A long hollow shaft carries up to 138 Nm at 1,320 rpm from the elbow of a robot to a reducer at the forearm's tip, and this is its middle piece. At each end it is joined to a splined sleeve with a Ø70 bore; the sleeves' inner faces are 1,127 mm apart. The bearings that carry the whole shaft are about 1.4 m apart. Inside runs a second shaft, centred about two thirds of the way along by a ring whose two O-rings are made for a Ø70 bore. The finished shaft is pushed into the forearm through a lip seal of Ø85 that is already in place. It runs dry. 600 a year.

The O-rings and the sleeves ask for a 70 mm bore, and the shaft has to pass a Ø85 seal. An outside diameter of 80 leaves 2.5 mm all round for that, and a 5 mm wall to butt-weld the sleeves to.

Drawn S355 tube comes in this form and welds well. Its bore is good enough for O-rings as drawn, so the piece is only sawn to 1,127 mm. Turning it from bar would waste most of the metal.

Strength doesn't decide anything here: 138 Nm on a polar modulus of 41,600 mm³ is 3 MPa. Whirling matters more. On a 1.4 m span the bare tube first whirls at about 6,500 rpm, five times its running speed. The inner shaft's weight lowers that, but there is room for it. The welded shaft is dressed flush and straightened before it goes through the seal.

The part in CadQuery (millimetres):

```python
"""J4 tube, the shaft's middle piece. z runs along the forearm from the elbow's pivot, so the tube lies between z = 83 and z = 1,210."""

import cadquery as cq

FOREARM_END = 1367
d, bore, sleeve_long, start, end = 80, 70, 75, 8, FOREARM_END - 82

low, high = start + sleeve_long, end - sleeve_long
tube = (
    cq.Workplane("XY", origin=(0, 0, low))
    .circle(d / 2)
    .circle(bore / 2)
    .extrude(high - low)
)

result = tube
```
